- Screens the carrier above a hot platen, and the space in front and at the sides, from its heat. It moves with the platen.
- Datum: centre of the platen's lower, hot face. Platen: 112 x 75 x 15.5 mm, up to 200 °C.
- Ceramic posts, 10 mm across, stand at 44 mm to each side, 30 in front and behind, in two tiers with an M4 screw through each pair. Lower tier and ceramic fibre board end at 25.5 mm; the upper tier stands on the shield.
- A thermal cut-out, 12 mm in front of centre, reaches up to 30.5 mm. Its live tabs extend from 27 mm in front of centre to 3 behind.
- Screws 14 mm behind centre, up to 28 mm to each side, must be reachable from above.
- Heater leads leave at the rear.
- In sealing, a loose frame, 126.4 x 84.4 mm outside, surrounds the platen and stands 0.5 mm above the datum.
- 1,500 a year.

The shield is a hood with a top, a front and two sides, open at the rear for the heater leads.

It is folded from 0.5 mm 304 stainless. That steel stands 200 °C without a coating and conducts heat poorly. The thin sheet is clamped between the two tiers of posts, through four 4.5 mm holes, so it touches only ceramic and screws, never the platen.

The skirts hang 3.5 mm outside the platen, with air between. They end 3 mm above the hot face, because the loose frame lies right under them during sealing; 2.5 mm remain.

A window of 68 x 54 mm lets the cut-out through, so its reset button can be pressed, and gives a way to the screws behind it. Its middle is 4 mm in front of the platen's. Its front edge is thereby 31 mm out, 4 mm from the nearest live tab, and its sides stop 5 mm short of the posts, which keep their full seat.

The model, in FreeCAD:

```python
"""Heat shield. Clamped halfway up the posts, with air between it and the carrier. The cut-out and the set screws are reached through its window.

The origin is on the shield's upper face, 26 mm straight above the centre of the platen's hot face; the front is towards -Y."""

import FreeCAD as App
import Part
from FreeCAD import Vector

STRIP = 0.5
CLEARANCE = {2: 2.4, 2.9: 3.4, 3: 3.4, 4: 4.5}
PLATEN_L = 112
PLATEN_W = 75
PLATEN_T = 15.5
PLATEN_Z = 210
POST_X = 44
POST_Y = 30
POST_L = 10
SHIELD_Z, SHIELD_GAP, SHIELD_WINDOW = PLATEN_Z + PLATEN_T + POST_L + STRIP, 4, (-4, 68, 54)
SIDES = (-1, 1)
FOUR = [(s, t) for s in SIDES for t in SIDES]


def folded(plane, points, thick, start, end):
    """Bent sheet: points follow one face in the plane, the metal lies to their left, and it runs from start to end along the plane's normal."""
    path = [Vector(x, y, 0) for x, y in points]
    ways = [(b - a).normalize() for a, b in zip(path, path[1:])]
    left = lambda way, far: Vector(-way.y, way.x, 0) * far
    skins = []
    for skin in (0, thick):
        lines = []
        last = path[0] + left(ways[0], skin)
        radius = 2 * thick - skin
        # square bends to the left, with an inner radius of one thickness
        for corner, a, b in zip(path[1:], ways, ways[1:]):
            centre = corner + (b - a) * (2 * thick)
            bend = centre - b * radius
            middle = centre + (a - b).normalize() * radius
            lines.append(Part.LineSegment(last, bend))
            last = centre + a * radius
            lines.append(Part.Arc(bend, middle, last))
        lines.append(Part.LineSegment(last, path[-1] + left(ways[-1], skin)))
        skins.append(lines)
    first, last = [Part.LineSegment(path[k], path[k] + left(ways[k], thick)) for k in (0, -1)]
    outline = skins[0] + [last] + skins[1][::-1] + [first]
    face = Part.Face(Part.Wire([line.toShape() for line in outline]))
    face.translate(Vector(0, 0, start))
    strip = face.extrude(Vector(0, 0, end - start))
    return strip.transformed(App.Placement(Vector(0, 0, 0), plane).toMatrix())


ALONG_X, ALONG_Y = App.Rotation(Vector(1, 1, 1), 120), App.Rotation(Vector(1, 1, 1), -120)  # sections in (y, z) and in (z, x)

half, front, skirt = PLATEN_L / 2 + SHIELD_GAP, -PLATEN_W / 2 - SHIELD_GAP, PLATEN_Z + 3 - SHIELD_Z
sides = folded(ALONG_Y, [(skirt, -half), (0, -half), (0, half), (skirt, half)], STRIP, front + 3 * STRIP, PLATEN_W / 2)
apron = folded(ALONG_X, [(PLATEN_W / 2, 0), (front, 0), (front, skirt)], STRIP, 3 * STRIP - half, half - 3 * STRIP)
shield = sides.fuse(apron).removeSplitter()

window_y, window_l, window_w = SHIELD_WINDOW
window = Part.makeBox(window_l, window_w, 3 * STRIP, Vector(-window_l / 2, window_y - window_w / 2, -2 * STRIP))
window = window.makeFillet(5, [e for e in window.Edges if e.BoundBox.ZLength > STRIP])

# Platen screws
holes = [Part.makeCylinder(CLEARANCE[4] / 2, 3 * STRIP, Vector(s * POST_X, t * POST_Y, -2 * STRIP)) for s, t in FOUR]

shield = shield.cut([window] + holes)

result = shield
Part.show(result)
```
